Give a serving robot's touch screen its frame and side walls. Origin: centre of the housing's rear plane; x runs down the slope, z toward the viewer.

- Display: glass 103 × 191 × 1.5 with 4 mm corners, to be bonded in flush. The panel behind it is 97 × 164. The whole reaches 14 behind the glass face, and its plugs need room below that.
- Back plate: 114.6 × 202.4, with a rim up to z 7 that can take pressure.
- It has two catches on its lower edge, 12 wide at y ±60. Their noses stand out 0.8 between z 14 and 17.5.
- On its upper edge, two lugs take 2.9 mm tapping screws at y ±60, z 8.

Nothing limits the outside, but keep it small: it is the robot's foremost point when it turns. Guests tap and wipe it all day. 200 a year.

The glass decides the face, and the back plate decides the inside. I print the frame in PA12 powder, then smooth and paint it; grooves on the inner wall would need a slide in a mould, too dear for 200 a year.

Outside it measures 120 × 208 × 27 mm with 8 mm corners. The walls are 2.5 mm thick.

The glass lies in a pocket of 104 × 192 mm, 1.8 mm deep, with 0.5 mm round it. Behind it, an opening of 98.5 × 165.5 mm passes the panel. The ledge left for bonding is 2.2 mm wide along the long edges and nearly 13 mm at the ends. It is 2 mm thick. The glass is bonded on 0.3 mm foam tape: in a pocket only as deep as the glass it would stand 0.3 mm proud, so the pocket takes both, 1.5 + 0.3 = 1.8 mm, and the glass ends flush.

Six ribs on the short walls run down to z 7 and stand on the back plate's rim, so a push on the glass does not load the catches. Two grooves, 0.9 mm deep, receive the catches below, leaving 1.6 mm of wall. Two 3.4 mm holes above take the screws. Outer edges are rounded 1 mm for hands.

The model, in build123d:

```python
"""Screen bezel. Frame and walls of the screen; the glass is bonded on its ledge."""

from build123d import *

CLEAR = {3: 3.4, 4: 4.5, 5: 5.5, 6: 6.6, 8: 8.4}
SCREEN_W, SCREEN_H, SCREEN_D, SCREEN_R, SCREEN_WALL = 208, 120, 27, 8, 2.5
GLASS_W, GLASS_H, GLASS_T = 191, 103, 1.5
TAPE_T = 0.3  # foam tape between glass and ledge
LCD_SIZE, LCD_PLAY = (97, 164), 1.5  # outline of a 7 inch 1024 x 600 panel
BACK_RIM = 7
LUG_Y, LUG_Z = 60, 8
SIDES = (1, -1)


def level(z):
    return Plane.XY.offset(z)


def across(x):
    """The plane at x; its coordinates are y and z."""
    return Plane.YZ.offset(x)


def block(xs, ys, zs, mode=Mode.ADD):
    """A box between two values on each axis."""
    with Locations(tuple(sum(span) / 2 for span in (xs, ys, zs))):
        Box(*(abs(span[1] - span[0]) for span in (xs, ys, zs)), mode=mode)


def notch(xs, ys, zs):
    block(xs, ys, zs, Mode.SUBTRACT)


def holes(plane, spots, d, depth=4):
    """Holes that reach depth to both sides of the plane."""
    with Locations(*[plane.location * Pos(*spot) for spot in spots]):
        Cylinder(d / 2, 2 * depth, mode=Mode.SUBTRACT)


def windows(plane, spots, length, width, radius, depth=4):
    with BuildSketch(plane) as sketch:
        with Locations(*spots):
            RectangleRounded(length, width, radius)
    extrude(sketch.sketch, depth, both=True, mode=Mode.SUBTRACT)


ledge, inside = SCREEN_D - GLASS_T - TAPE_T, SCREEN_H / 2 - SCREEN_WALL
with BuildPart() as bezel:
    with BuildSketch():
        RectangleRounded(SCREEN_H, SCREEN_W, SCREEN_R)
    extrude(amount=SCREEN_D)
    fillet(bezel.edges().group_by(Axis.Z)[-1] + bezel.edges().group_by(Axis.Z)[0], 1)
    windows(level(0), [(0, 0)], 2 * inside, SCREEN_W - 2 * SCREEN_WALL, SCREEN_R - SCREEN_WALL, ledge - 2)
    windows(level(SCREEN_D), [(0, 0)], GLASS_H + 1, GLASS_W + 1, 4.5, GLASS_T + TAPE_T)
    windows(level(ledge), [(0, 0)], *(size + LCD_PLAY for size in LCD_SIZE), 1)
    for s in SIDES:  # ribs that seat on the back's rim, and grooves for its catches
        for x in (-48, 0, 48):
            block((x - 2, x + 2), (s * (SCREEN_W / 2 - SCREEN_WALL - 3), s * (SCREEN_W / 2 - SCREEN_WALL)), (BACK_RIM, ledge - 2))
        notch((inside, inside + 0.9), (s * LUG_Y - 7, s * LUG_Y + 7), (13.8, 18))
    holes(across(-SCREEN_H / 2), [(s * LUG_Y, LUG_Z) for s in SIDES], CLEAR[3])

result = bezel.part
```
